We need 200,000 a year of the second reduction gear in a small model plane's servo. It turns loose on a 0.8 mm steel shaft at up to 2,550 rpm, resting at height 0 on a fixed boss that reaches 1.3 mm from the axis. A nylon pinion with ten thick teeth of module 0.15 drives it, 3.9 mm away, from −0.25 to 1.05 mm. It drives a filled-nylon wheel on that same second axis, with 42 teeth of module 0.15, which lies from 1.05 to 2.15 mm and is 6.5 mm across.

On top, at 2.3 mm, sits the output gear's 1.8 mm hub, and a push on the horn comes down through it. The rest of the output gear begins at 2.4 mm. All teeth have a 20° pressure angle and a trace of grease; torque reaches 4.5 mN m in stalls of a few seconds.

At module 0.15 a centre distance of 3.9 mm holds 52 teeth. That fixes both ends: a 42-tooth wheel to be driven by ten, and a ten-tooth pinion to drive 42.

The pinion sees 4.5 / 0.75 = 6 N on 1.1 mm of face, so the gear is moulded in glass-filled PBT, which is also unlike the nylon on both sides. Its teeth are 1.8 modules thick against undercut. The wheel is 0.8 mm thick, which leaves 0.25 mm to the wheel above it.

Between the bore and the pinion's roots the wall is only 0.2 mm, hard to fill over a long sleeve. A hub 2.6 mm across and 0.1 mm high at the pinion's foot shortens that thin part and still clears the next wheel by 0.15 mm. The bore has 0.03 mm of play. Three gates in a ring keep the wheel round; they lie in wells 0.15 mm deep in the underside, outside the face that runs on the boss.

CAD program (CadQuery, mm):

```python
"""Gear 2."""

import math
import cadquery as cq

CAP_H = 4
BODY_H = 6.5
SMALL_LEAD_IN = 0.15  # on both parts where they are too thin for more: axles and their bores, the ends of teeth
DECK_DROP = 0.4  # from the upper seam of the servo's case down to the deck that carries the gears
PIN_BOSS_H = 0.15
FINE_MODULE = 0.15
PINION_TEETH = 10
WHEEL_TEETH = 42
FINE_FORM = (FINE_MODULE, 20, 1.8, 1.35, 0.7)
BACKLASH, TIP_CLEARANCE, ROOT_FILLET = 0.1, 0.18, 0.5  # in modules; the axles' plays add to the first two
WHEEL_1_H = 0.6
WHEEL_2_H = 0.8
WHEEL_3_H = 1.1
GAP = 0.25  # between wheels that overlap
SHROUD_R = 1.3
THRUST_HUB_H = 0.1
GATE_WELL_D, GATE_WELL_H = 0.7, 0.15  # the gates' stubs lie below the wheels' faces
GATES, GATE_R = 3, 2.15  # in a ring, so that a wheel comes out round
POT_SHAFT_D = 0.8
GEAR_PLAY = 0.03  # of the bore on the shaft, on the diameter
COVER_Z = CAP_H + BODY_H
DECK_Z = COVER_Z - DECK_DROP
GEAR_1_Z = DECK_Z + PIN_BOSS_H
GEAR_2_Z = GEAR_1_Z + WHEEL_1_H + GAP
GEAR_3_Z = GEAR_2_Z + WHEEL_2_H + GAP
OUTPUT_Z = GEAR_3_Z + WHEEL_3_H + GAP


def level(z):
    return cq.Workplane("XY", origin=(0, 0, z))


def polar(r, degrees):
    return r * math.cos(math.radians(degrees)), r * math.sin(math.radians(degrees))


def gear_outline(z, form, teeth, pinion):
    """Involute teeth with rounded roots. A pinion has a tooth on +X, a wheel has a gap there."""
    module, pressure_angle, thickness, addendum, mate_addendum = form
    if not pinion:
        thickness, addendum, mate_addendum = math.pi - thickness - BACKLASH, mate_addendum, addendum
    first = 0 if pinion else 0.5
    pitch_r = module * teeth / 2
    base_r = pitch_r * math.cos(math.radians(pressure_angle))
    tip_r, root_r = pitch_r + module * addendum, pitch_r - module * (mate_addendum + TIP_CLEARANCE)
    foot_r = max(base_r, root_r + module * ROOT_FILLET)

    def involute(r):
        angle = math.acos(min(base_r / r, 1))
        return math.tan(angle) - angle

    def flank(middle, side):
        radii = [foot_r + (tip_r - foot_r) * part for part in (0, 0.1, 0.3, 0.6, 1)]
        return [polar(r, middle + side * math.degrees(thickness / teeth + involute(pitch_r) - involute(r))) for r in radii]

    step = 360 / teeth
    outline = level(z).moveTo(*flank(first * step, -1)[0])
    for k in range(teeth):
        middle = (first + k) * step
        rising, falling = flank(middle, -1), flank(middle, 1)
        if pinion:
            outline = (
                outline.threePointArc(rising[1], rising[2])
                .threePointArc(rising[3], rising[4])
                .lineTo(*falling[4])
                .threePointArc(falling[3], falling[2])
                .threePointArc(falling[1], falling[0])
            )
        else:
            outline = (
                outline.threePointArc(rising[3], rising[4])
                .lineTo(*falling[4])
                .threePointArc(falling[3], falling[0])
            )
        outline = outline.threePointArc(polar(root_r, middle + step / 2), flank(middle + step, -1)[0])
    return outline.close()


def pinion_tip_r(form, teeth):
    module, _, _, addendum, _ = form
    return module * (teeth / 2 + addendum)


def edge_break(r, z, size):
    """Ring that chamfers the top edge of a toothed shaft."""
    return (
        cq.Workplane("XZ")
        .polyline([(r - 2 * size, z + size), (r + size, z - 2 * size), (r + size, z + size)])
        .close()
        .revolve(360, (0, 0), (0, 1))
    )


def compound_gear(wheel_h, height, pinion_form, pinion_teeth):
    # The pinion's teeth are chamfered at the end over which the next wheel slides into mesh
    pinion = (
        gear_outline(wheel_h, pinion_form, pinion_teeth, pinion=True)
        .extrude(height - wheel_h)
        .cut(edge_break(pinion_tip_r(pinion_form, pinion_teeth), height, SMALL_LEAD_IN))
    )
    wheel = gear_outline(0, FINE_FORM, WHEEL_TEETH, pinion=False).extrude(wheel_h)
    gate_wells = level(0).polarArray(GATE_R, 0, 360, GATES).circle(GATE_WELL_D / 2).extrude(GATE_WELL_H)
    return wheel.union(pinion).cut(gate_wells)


def gear_bore(axle_d, depth):
    r = (axle_d + GEAR_PLAY) / 2
    return (
        cq.Workplane("XZ")
        .polyline([(0, 0), (r + SMALL_LEAD_IN, 0), (r, SMALL_LEAD_IN), (r, depth), (0, depth)])
        .close()
        .revolve(360, (0, 0), (0, 1))
    )


height = OUTPUT_Z - THRUST_HUB_H - GEAR_2_Z
result = (
    compound_gear(WHEEL_2_H, height, FINE_FORM, PINION_TEETH)
    .union(level(WHEEL_2_H).circle(SHROUD_R).extrude(THRUST_HUB_H))
    .cut(gear_bore(POT_SHAFT_D, height))
)
```
